- Carries the inner race of a rotary table's main bearing on the spindle. Heights are from the spindle's shoulder.
- Spindle: Ø24.02 above the shoulder, up to 2.7; Ø26 just below it.
- Bearing: 30 × 42 × 7, race from -2 to 5. The inner race is Ø33.8 outside.
- From above, the table's hub enters the race down to 3 and its shoulder presses the race downward. Screws pull spindle and table together with 9 kN, and all of it passes through this part.
- The bearing carries up to 530 N sideways and 137 N along the axis.
- Fixed housing below: floor at -4.5, Ø38.5 wide.
- 6,000 a year.

All the clamping force enters at a narrow step and leaves through a flange, so this is a steel part: 42CrMo4, turned from tube, with the journal ground.

The flange is Ø33 × 1.5, just inside the race's Ø33.8, so it can't touch the outer ring. It hangs down to -3.5, 1 mm above the housing's floor. In shear it sees 9,000 / (π × 30 × 1.5) = 64 MPa.

The bore is Ø24, a 0.02 press on the spindle. Below the step it opens to Ø26.4 and clears the spindle's head. The step's ring has about 56 mm² of contact, so 9 kN gives some 160 MPa.

The journal is Ø30.01, a light press in the race. It stops at 2.7, which leaves the upper part of the race for the table's hub and a 0.3 mm gap between the two.

Made to Ø30.01 as a loose part, the journal would come out too big: the press on the spindle swells it by 0.01 to 0.015, so it would be 0.02 to 0.025 tight in the race and could take up all the bearing's play. So it is turned to Ø30.2, and ground to Ø30.01 once the sleeve is on the spindle. The model shows it ground.

The model, in build123d:

```python
"""Bearing sleeve. Its flange stands on z = 0; it hangs on the spindle's shoulder, at z = 3.5.

UPPER_Z, HEAD_SHOULDER_Z and HUB_Z are heights in the whole rotary table, from its base.
"""

from build123d import *

EDGE, LEAD = 0.3, 0.5  # broken edges and lead-ins
UPPER_BORE = 30
UPPER_Z = 33
UPPER_TIGHT = 0.01  # k5 journal, turned to 30.2 and ground to size once the sleeve is on the spindle, as that press swells it
CLAMP_GAP = 0.3  # from the top of spindle and sleeve to the table's hub, so that the table bears only on the race; 0.18 on the narrowest bearing (ISO 492: 6.88)
HEAD_SHOULDER_Z = 35
FLANGE_D, FLANGE_T = 33, 1.5  # on a sleeve of its own, as a flange on the spindle would stand in the way of the hob that cuts the spindle's teeth
SLEEVE_BORE = 24
SLEEVE_CLEAR_D = 26.4
HUB_Z = 38
PINION_TOP = HUB_Z - CLAMP_GAP
SLEEVE_Z = UPPER_Z - FLANGE_T


def half_section(points, plane=Plane.XZ):
    """The section of a turned piece, to be revolved."""
    with BuildSketch(plane) as section:
        with BuildLine():
            Polyline(*points, close=True)
        make_face()
    return section.sketch


shoulder, top = HEAD_SHOULDER_Z - SLEEVE_Z, PINION_TOP - SLEEVE_Z
bore, clear, journal = SLEEVE_BORE / 2, SLEEVE_CLEAR_D / 2, (UPPER_BORE + UPPER_TIGHT) / 2
with BuildPart() as sleeve:
    revolve(half_section([
        (clear + EDGE, 0), (FLANGE_D / 2, 0), (FLANGE_D / 2, FLANGE_T), (journal, FLANGE_T), (journal, top - LEAD), (journal - LEAD, top),
        (bore, top), (bore, shoulder + EDGE), (bore + EDGE, shoulder), (clear, shoulder), (clear, EDGE)]), Axis.Z)

result = sleeve.part
```
